A 2 g servo tilts a drone's camera through a pair of gears; this is the one on the servo. All positions are along its shaft, in mm from the craft's middle plane.

The servo's case ends at 9.6. Its shaft is 2.8 across, with two flats 2.0 apart from 9.9 on, and ends at 12.65. There is no screw in its end, yet the pinion must sit without any play. A yoke wall with a 5.5 hole stands from 11.55 to 12.65, and the teeth must run beyond it.

The mating gear is acetal and has 26 teeth, module 0.5, 20°, thinned by 0.08, from 12.75 to 14.55. Its axis is 12.25 away. The housing leaves a radius of 6.5 round you. The cap over the end is at 17 above the shaft and slants inward on the side away from the gear, to 14.9 at 8.5 from the axis.

Stall torque is 0.03 N m. No lubrication. One per craft, 100,000 a year.

From the centre distance, 2 x 12.25 / 0.5 = 49 teeth in all, so this gear has 23. Its tips reach 6.25 mm, inside the 6.5 mm allowed. At stall the teeth carry 30 / 5.75 = 5.2 N over 1.8 mm of width, which acetal takes easily. But the other gear is acetal too, and plain acetal squeaks and wears when it runs dry on itself, so this one must be moulded in a grade with PTFE in it.

The shaft ends just short of the teeth, so the drive lies in a hub that passes through the yoke wall. The hub is 5 mm across, 0.25 mm clear of the hole all round, and starts 0.3 mm from the servo's case. Its bore copies the shaft's flats but is 0.06 mm smaller, so the pinion is pressed on: the flats carry the torque and the tight fit removes the play.

On the outer side a short hub ends at 16, under the slanting cap. It holds a 2.8 mm pocket. The mould is fed on the axis at the pocket's bottom, so the teeth stay round and the gate mark touches nothing.

CAD program (CadQuery, mm):

```python
"""Tilt pinion."""

import math
import cadquery as cq

RIB_DRAFT = 0.6  # the pocket's; teeth, hubs and the shaft's bore are straight
YOKE_X = 11.55
YOKE_T = 1.1
RIM_X = 17
MODULE = 0.5
PINION_TEETH = 23
GEAR_W = 1.8
TOOTH_PLAY = 0.08
JOURNAL_D = 5
HUB_GRIP = 0.06  # interference: the pinion is pressed on the servo's shaft
SERVO = (-9.6, 4.4, 7.6, 16.2)  # its case: from and to along the shaft, counted against z; thickness, length
SERVO_SHAFT = 2.8
SERVO_FLATS = 2


def tan(degrees):
    return math.tan(math.radians(degrees))


def polar(r, degrees):
    return r * math.cos(math.radians(degrees)), r * math.sin(math.radians(degrees))


def keyed(d, flats, z0, z1):
    """A round spigot with two flats."""
    base = cq.Workplane("XY", origin=(0, 0, z0))
    return base.circle(d / 2).extrude(z1 - z0).intersect(base.rect(2 * d, flats).extrude(z1 - z0))


def spur_gear(teeth, z0, width):
    """Involute teeth at 20 degrees, with one tooth on the x axis."""
    pitch = MODULE * teeth / 2
    base, root, tip = pitch * math.cos(math.radians(20)), pitch - 1.25 * MODULE, pitch + MODULE

    def half(r):
        pressure = math.acos(min(base / r, 1))
        return math.degrees((math.pi * MODULE / 2 - TOOTH_PLAY) / (2 * pitch) + tan(20) - math.radians(20) - math.tan(pressure) + pressure)

    gear = cq.Workplane("XY", origin=(0, 0, z0)).moveTo(*polar(root, -half(root)))
    for k in range(teeth):
        at = 360 / teeth * k
        rise, fall = ([polar(r, at + side * half(r)) for r in (root, pitch, tip)] for side in (-1, 1))
        if k:
            gear = gear.lineTo(*rise[0])
        gear = gear.threePointArc(rise[1], rise[2]).lineTo(*fall[2]).threePointArc(fall[1], fall[0])
    return gear.close().extrude(width)


GEAR_X = YOKE_X + YOKE_T + 0.1
HUB_X = -SERVO[0] + 0.3
POCKET_X = GEAR_X + 1
POCKET_D = 2.8

hub = cq.Workplane("XY", origin=(0, 0, HUB_X)).circle(JOURNAL_D / 2).extrude(RIM_X - 1 - HUB_X)
pocket = cq.Solid.makeCone(
    POCKET_D / 2 - (RIM_X - POCKET_X) * tan(RIB_DRAFT),
    POCKET_D / 2,
    RIM_X - POCKET_X,
    pnt=cq.Vector(0, 0, POCKET_X),
    dir=cq.Vector(0, 0, 1),
)

result = (
    spur_gear(PINION_TEETH, GEAR_X, GEAR_W)
    .union(hub)
    .cut(keyed(SERVO_SHAFT - HUB_GRIP, SERVO_FLATS - HUB_GRIP, 9, GEAR_X))
    .cut(cq.Workplane(obj=pocket))
)
```
